- The part braces a forklift's mast tower sideways against its wide frame. Two stand on each side, at y = 40 and y = 380.
- Datum: x outward from the vehicle's centre, z from the floor.
- Tower wall at x = 400, free up to z = 1,400. Frame deck at z = 395, out to x = 938.
- A closing sheet is welded between each pair. It slopes down from the tower at about z = 985 to a flat at z = 559, which begins near x = 715 and runs outward.
- A safety scanner hangs under that flat at x = 875, midway between the plates. Beyond x = 850 its view must stay free below z = 478.
- The tower pushes sideways with up to 6.7 kN at z = 1,305.
- Indoor dock; 48 a year.

A triangular plate is the direct way to carry a sideways push from a tall tower into a low deck. It stands on the deck from x = 400 to 850 and climbs the tower to z = 1,000.

If two plates take the whole 6.7 kN, each sees 2.5 kN m at z = 565, where it is 318 mm wide. In 10 mm S355 that is about 15 MPa there. Higher up, where the plate narrows, the tower itself carries most of the bending.

The outer end becomes an arm between z = 478 and 565, reaching x = 936. The notch under it keeps the scanner's view open to front and rear. The arm's top stands 6 mm above the closing sheet, which leaves a corner for the weld, and the 40 mm radius at the knee follows the sheet's bend.

All four plates are the same flat laser-cut blank, turned over for the other side.

The model, in build123d:

```python
"""Brace plate."""

from build123d import *

TOWER_HALF = 400
BEAM_TOP = 390
WING_T = 5
WING_TOP = BEAM_TOP + WING_T
BRACE_T = 10
BRACE_END, NOTCH_X, NOTCH_Z, TIER_TOP, KNEE_X, BRACE_TOP = 936, 850, 478, 565, 718, 1000


def outline(*points):
    """A face through corners (u, v), or (u, v, radius) where one is rounded."""
    area = sum(a[0] * b[1] - b[0] * a[1] for a, b in zip(points, points[1:] + points[:1]))
    with BuildSketch() as face:
        Polygon(*(p[:2] for p in points[:: 1 if area > 0 else -1]), align=None)
        for p in points:
            if len(p) == 3:
                fillet(face.vertices().sort_by_distance((*p[:2], 0))[0], p[2])
    return face.sketch


with BuildPart() as plate:
    with BuildSketch(Plane.XZ):
        add(outline((TOWER_HALF, WING_TOP), (NOTCH_X, WING_TOP), (NOTCH_X, NOTCH_Z, 8), (BRACE_END, NOTCH_Z, 4), (BRACE_END, TIER_TOP, 8), (KNEE_X, TIER_TOP, 40), (TOWER_HALF, BRACE_TOP)))
    extrude(amount=BRACE_T / 2, both=True)

result = plate.part
```
